**A stiff arm that holds a 2.4 GHz film aerial out to the side of a drone.**
- Datum: the fixing screw's axis, with x outward, mm.
- Bracket: a pocket 5.3 × 19.3 in section, from x −8.2 to about 7, with one 2.9 mm tapping screw across the thin way at x 0.
- Aerial: flat film, 80 × 10 × 0.6, bonded on one face and centred at x 62. Its lead, 1.4 thick, leaves from the inner end.
- Nothing conducting may lie beside the film.
- Load: a 20 N knock at the tip, in any direction; steady shaking in flight.
- Rain and sun. 200 a year.

Metal or carbon beside the film would spoil its signal, so the blade is phenolic laminate: an insulator, stiff, and easy to rout from flat sheet.

The pocket sets the section, 5 × 19 mm with 0.3 mm of play. A knock across the thin way is the worst. At the start of the film's bed, 20 N × 101 mm on about 60 mm³ gives 34 MPa, which the laminate should stand.

The bed is 82 × 12 mm and 0.6 mm deep, so the film lies flush and its edges do not catch. It starts 21 mm from the screw, clear of the bracket. The blade runs on to 122 mm, 19 mm past the bed, so that a knock meets laminate before the aerial.

A 3.2 mm hole takes the one screw; the pocket's walls stop the blade turning. Outline, hole and bed are all cut from one face in a single set-up.

The model, in OpenSCAD:

```openscad
// Aerial blade.

$fn = 96;

AERIAL_L = 122;
AERIAL_W = 19;
AERIAL_T = 5;
DIPOLE = [80, 10, 0.6];
DIPOLE_AT = 62;
eps = 0.01;

module panel(x0, x1, y0, y1, r) {
    translate([x0 + r, y0 + r])
        offset(r)
            square([x1 - x0 - 2 * r, y1 - y0 - 2 * r]);
}

difference() {
    linear_extrude(AERIAL_T, center = true)
        difference() {
            panel(-8, AERIAL_L, -AERIAL_W / 2, AERIAL_W / 2, 1.5);
            circle(1.6);
        }

    // bed of the dipole
    translate([DIPOLE_AT, 0, AERIAL_T / 2 - DIPOLE[2]])
        linear_extrude(DIPOLE[2] + eps)
            panel(-DIPOLE[0] / 2 - 1, DIPOLE[0] / 2 + 1,
                  -DIPOLE[1] / 2 - 1, DIPOLE[1] / 2 + 1, 3.2);
}
```
